This ring turns with the eccentric shaft of a vibrating screen and carries two rows of 15 barrel rollers. Take the bearing's centre as datum.

The shaft is 180 mm g6, with a 200 mm shoulder and a 3 mm fillet; the ring is 126 mm wide. Each roller is 51 mm thick and 49 mm long, with a 167 mm profile radius and 2.5 mm corners. Its middle lies 145.43 mm from the centre, on a line that leans 12.5 degrees out of mid-plane, and its axis is square to that line. It needs 0.07 mm of play on the ring. Thrust pushes it up to 0.3 mm toward mid-plane.

The rollers sit in two brass combs of 265 mm bore, back to back at mid-plane and open toward the faces. The combs slide over the ring first; then the rollers go in one by one from the faces. When the set is swung out for washing, no roller may slide out.

The worst roller presses with about 51 kN, and twice that in shocks. Expect 120 °C and constant shaking. Quantity: 2,000 a year.

Two hollow raceways of 171 mm arc radius follow the rollers' lean. That is slightly flatter than the barrels' 167 mm, which keeps load off their ends. About 23 mm of wall remains over the bore.

The centre rib has a radius of 130 mm, so the combs pass over it with 2.5 mm to spare. Its flanks are parallel to the rollers' ends and 0.4 mm away, so 0.1 mm is left under thrust.

End ribs of 121 mm radius stop the rollers sliding out, but would also stop them going in. Each therefore has one 55 mm round notch, leaning with the rollers. It leaves a lip 0.8 mm above the raceway's curve, carried on to the rib, which a roller clicks over, and it doesn't touch the track.

The ring is forged in tool steel O1, turned from both ends and notched while soft, then hardened in oil to 60 HRC and ground. A small relief at each end rib and a 2 mm land at the centre rib give the wheel room to run out.

CAD program (CadQuery, mm):

```python
"""Inner ring."""

from math import acos, asin, cos, radians, sin, sqrt, tan
import cadquery as cq

BORE = 180
WIDTH = 126
CORNER_R, CORNER_Z, CORNER_ARC = 6.5, 9, 12  # radial and axial size, and radius
FACE = WIDTH / 2
SPHERE = 171  # radius of the outer raceway, and of the arc of each inner one
CONTACT = 12.5  # contact angle
CLEARANCE = 0.28  # radial, class C4 of ISO 5753
ROLLER_D = 51
ROLLER_L = 49
GAP = CLEARANCE / 4 * cos(radians(CONTACT))  # at each contact
PITCH = SPHERE - GAP - ROLLER_D / 2  # from the bearing's centre to a roller's
TRACK = PITCH - ROLLER_D / 2 - GAP  # from the bearing's centre to the inner raceway
END_RIB_R, RIB_EDGE = 121, 1
MID_RIB_R, RUN_OUT = 130, 1.9  # centre rib, with ground flanks that lean like the rollers' ends, and the land at their feet
RIB_GAP = 0.4  # from a roller's ends to the ribs; thrust moves it 0.3 toward the centre rib
RELIEF, RELIEF_SINK = 1.5, 0.6  # radius and depth of the grinding relief at each end rib
NOTCH_D, NOTCH_LIP = 55, 0.8  # filling notch in each end rib, in line with the rollers, which click over its raised lip


def leg(hypotenuse, side):
    return sqrt(hypotenuse**2 - side**2)


def on_contact(distance, along=0):
    """(r, z) of a point on the contact line, or so far from it along the roller."""
    a = radians(CONTACT)
    return distance * cos(a) - along * sin(a), distance * sin(a) + along * cos(a)


def on_track(along, above=0):
    """(r, z) of a point on the inner raceway, or so far above it."""
    return on_contact(TRACK + SPHERE - leg(SPHERE - above, along), along)


def on_rib(r, along):
    """(r, z) of a point on a flank that is parallel to the rollers' ends."""
    return r, r * tan(radians(CONTACT)) + along / cos(radians(CONTACT))


MID_FLANK, END_FLANK = -ROLLER_L / 2 - RIB_GAP, ROLLER_L / 2 + RIB_GAP  # along the roller
TRACK_START = on_track(MID_FLANK + RUN_OUT)
RELIEF_CENTRE = on_track(END_FLANK - RELIEF, RELIEF - RELIEF_SINK)
RELIEF_REACH = SPHERE - RELIEF + RELIEF_SINK  # from the centre of the raceway's arc to the relief's
RELIEF_ANGLE = asin((END_FLANK - RELIEF) / RELIEF_REACH) - acos(
    (SPHERE**2 + RELIEF_REACH**2 - RELIEF**2) / (2 * SPHERE * RELIEF_REACH)
)
TRACK_END = on_track(SPHERE * sin(RELIEF_ANGLE))  # where the raceway runs into the relief
RIB_FOOT = on_rib(RELIEF_CENTRE[0] - RELIEF * sin(radians(CONTACT)), END_FLANK)
NOTCH_AT = (TRACK + SPHERE - leg(SPHERE, END_FLANK) + NOTCH_LIP + NOTCH_D / 2, 0, END_FLANK - RELIEF)  # from the bearing's centre, leaning with a roller

r = BORE / 2
half = (
    cq.Workplane("XZ")
    .moveTo(r, FACE - CORNER_Z)
    .lineTo(r, 0)
    .lineTo(MID_RIB_R, 0)
    .lineTo(*on_rib(MID_RIB_R, MID_FLANK))
    .lineTo(*on_rib(TRACK_START[0], MID_FLANK))
    .lineTo(*TRACK_START)
    .radiusArc(TRACK_END, SPHERE)
    .radiusArc(RIB_FOOT, RELIEF)
    .lineTo(*on_rib(END_RIB_R, END_FLANK))
    .lineTo(END_RIB_R, FACE - RIB_EDGE)
    .lineTo(END_RIB_R - RIB_EDGE, FACE)
    .lineTo(r + CORNER_R, FACE)
    .radiusArc((r, FACE - CORNER_Z), -CORNER_ARC)
    .close()
    .revolve(360, (0, 0, 0), (0, 1, 0))
)
notch = (
    cq.Workplane("XY", origin=NOTCH_AT)
    .circle(NOTCH_D / 2)
    .extrude(FACE)
    .rotate((0, 0, 0), (0, 1, 0), -CONTACT)
)

result = half.cut(notch).mirror("XY", union=True)
```
